The valve bay of a demolition machine gets warm and breathes through an opening in each side of the chassis. Please design the cover that lets the air through and keeps falling rubble and spray out. We need 120 a year.

Datum is the centre of four M6 threads in the vertical chassis wall, 210 apart along the machine and 58 in height. The opening is 190 wide and 42 high, and its centre lies 10 below the datum. A bar that stands 20 proud of the wall runs along below, with its top edge 41 under the datum. The cover carries no load apart from knocks from small debris. It gets washed down with a hose.

Air has to pass while water and grit coming from above are turned away, so the openings face down. Four louvres are formed out of one 2 mm sheet of DC01, a soft steel that stretches into the hoods without tearing. A turret press punches the outline and holes and forms the louvres in one clamping, with no dedicated die for 120 a year.

Each louvre is 86 × 15 mm and rises 8 mm, with sloped ends. They stand in two rows and two columns, 21 and 108 mm apart, centred on the opening 10 mm below the screws' centre. That leaves 6 mm of flat sheet between rows and 22 mm between columns.

The plate is 234 × 80 mm. Its lower edge stops 1 mm above the bar, and it overlaps the opening all round. Four 6.6 mm holes take the M6 screws.

The model, in CadQuery:

```python
"""Louvre plate."""

import cadquery as cq

CLEAR = {4: 4.5, 6: 6.6, 8: 9, 10: 11, 12: 13.5, 16: 17.5}  # ISO 273 clearance holes
LOUVRE_PLATE = (234, 80, 2)
LOUVRE = (86, 15, 8)
LOUVRE_PITCH = (108, 21)
LOUVRE_SCREWS = (210, 58)
LOUVRE_DROP = 10


def grid(x, y, centre=(0, 0)):
    """Four places, x by y apart."""
    return [(centre[0] + i * x / 2, centre[1] + j * y / 2) for i in (-1, 1) for j in (-1, 1)]


LOUVRES = grid(*LOUVRE_PITCH, (0, -LOUVRE_DROP))

(length, width, height), thick = LOUVRE, LOUVRE_PLATE[2]
plate = (
    cq.Workplane("XY")
    .rect(*LOUVRE_PLATE[:2])
    .extrude(thick)
    .edges("|Z")
    .fillet(0.5)
    .faces(">Z")
    .workplane()
    .pushPoints(grid(*LOUVRE_SCREWS))
    .hole(CLEAR[6])
)

louvre = cq.Workplane("XZ", origin=(0, width / 2, 0)).wedge(
    length, height, width, height, width, length - height, width, centered=(True, False, False)
)
for x, y in LOUVRES:
    plate = plate.union(louvre.translate((x, y, thick))).cut(louvre.translate((x, y, 0)))

result = plate
```
